A spray bar spans the brush head of a washing robot. Its tube is stainless, 20 mm outside with a 1 mm wall, and carries water at 60 bar. Each end has to be shut for good and also fixed to an end plate.

Datum: the plate's inner face. The tube stops 6 mm short of it. The plate is 8 mm thick, and an M5 x 16 countersunk screw comes through it on the tube's axis, so 8 mm of the screw reaches your part. The nearest opening in the tube starts about 16 mm from its end and must stay free.

The tube is washed out before the ends are closed. No leak path may lead along the screw. Make it 600 a year.

At 60 bar the water pushes each plug outward with 6 × 254 mm² = 1.5 kN. A weld all round holds that for good: at 1 mm depth on a 20 mm circle it carries 24 MPa. So the plug is turned from 304, which welds soundly to the tube.

The head is 20 mm across and 6 mm long. It continues the tube's surface and fills the gap to the plate. A spigot of 17.8 mm slides into the 18 mm bore and centres the plug for welding. It is 10 mm long and stops short of the first opening. The head's 0.5 mm chamfer at the joint begins the weld groove.

The M5 thread is 10 mm long and blind, with over 2 mm of solid metal behind the drill's point, so water can't reach the screw. It is tapped after welding, when heat can no longer distort it.

The model, in CadQuery:

```python
"""Spray plug."""

import cadquery as cq

PITCH = {3: 0.5, 4: 0.7, 5: 0.8, 6: 1, 8: 1.25}
SPRAY_D = 20
SPRAY_WALL = 1
SPRAY_CAP = 6

edge = 0.5
size, tap_depth = 5, 10
depth = round(tap_depth + 3 * PITCH[size], 1)
r = round(size - PITCH[size] + 0.01, 1) / 2

# every outer corner has a lead-in
plug = (
    cq.Workplane("XY")
    .circle(SPRAY_D / 2)
    .extrude(SPRAY_CAP)
    .edges("%CIRCLE")
    .chamfer(edge)
    .faces(">Z")
    .workplane()
    .circle((SPRAY_D - 2 * SPRAY_WALL - 0.2) / 2)
    .extrude(10)
    .faces(">Z")
    .edges()
    .chamfer(edge)
)

# a blind hole ends in the drill's point
tapped = (
    cq.Workplane("XZ")
    .polyline(
        [
            (0, 0),
            (size / 2, 0),
            (size / 2, tap_depth),
            (r, tap_depth),
            (r, depth),
            (0, depth + 0.6 * r),
        ]
    )
    .close()
    .revolve(360, (0, 0), (0, 1))
)

result = plug.cut(tapped)
```
